Each tray in our freeze dryer rests on a shelf between two uprights. We want you to design that shelf; at four a machine we need 1,200 a year.

Take the rack's axis as datum. The uprights stand left and right, 25 mm wide, with their inner faces at 102 mm. A 304 block, 25 mm wide and 8 mm deep, is screwed to each and carries you from below, between 94 and 102 mm.

The tray is round, 200 mm across and 20 mm high, with a flat base. It slides in from the rear and must stop on the axis. It weighs 3 N and holds up to 1.2 kg of vials.

The samples dry in a vacuum without heaters, so the tray's base should see as much as possible of the warmer surroundings. A user lifts the whole rack out by hand, and weight counts. Cleaning is with water and mild detergent.

A flat disc of 304 sheet, 1.5 mm thick and 196 mm across, carries the tray. It is laser cut, and 304 welds to the blocks. Two ears, 25 mm wide, reach out to the uprights.

Seven holes of 44 mm take away a third of the disc. They save 0.13 kg a shelf and bare the tray's base to the warmer surroundings.

What is left is strong enough. With all 15 N at the centre, the bending is 15 x 188/4 = 705 N mm. Across the three holes at mid-span 64 mm of sheet remains: 705 / (64 x 1.5²/6) = 29 MPa.

A tab at the front, 22 mm wide, is bent up and stops the tray with 0.5 mm to spare when it is centred. It rises 7.5 mm above the shelf, enough to catch the tray's wall above its rounded corner. Its bend lies just outside the disc's edge, so it needs no relief cuts.

CAD program (build123d, mm):

```python
"""Shelf."""

from build123d import *

TRAY_R = 100
SHELF_R = 98
SHELF_T = 1.5
TAB_W = 22
TAB_H = 9
TRAY_PLAY = 0.5
SHELF_HOLE, SHELF_HOLE_R, SHELF_HOLES = 44, 62, 6
RACK_HALF = 102
UPRIGHT_W = 25
CUT = Mode.SUBTRACT


def bent(points, t):
    """Section of a sheet that lies to the left of its outer line."""
    outer = [Vector(p) for p in points]
    lefts = [Vector(0, 0, 1).cross(b - a).normalized() for a, b in zip(outer, outer[1:])]
    inner = [p + (m + n) * t / (1 + m.dot(n)) for p, m, n in zip(outer, lefts[:1] + lefts, lefts + lefts[-1:])]
    with BuildSketch() as section:
        Polygon(*outer, *inner[::-1], align=None)
        for line, radius in ((inner, t), (outer, 2 * t)):
            fillet([section.vertices().sort_by_distance(p)[0] for p in line[1:-1]], radius)
    return section.sketch


tab = -TRAY_R - TRAY_PLAY - SHELF_T
with BuildPart() as shelf:
    with BuildSketch():
        Circle(SHELF_R)
        Rectangle(2 * RACK_HALF, UPRIGHT_W)
        with PolarLocations(SHELF_HOLE_R, SHELF_HOLES, 30):
            Circle(SHELF_HOLE / 2, mode=CUT)
        Circle(SHELF_HOLE / 2, mode=CUT)
    extrude(amount=SHELF_T)
    with BuildSketch(Plane.YZ):  # the tab stops the tray
        add(bent([(tab, TAB_H), (tab, 0), (5 - SHELF_R, 0)], SHELF_T))
    extrude(amount=TAB_W / 2, both=True)

result = shelf.part
```
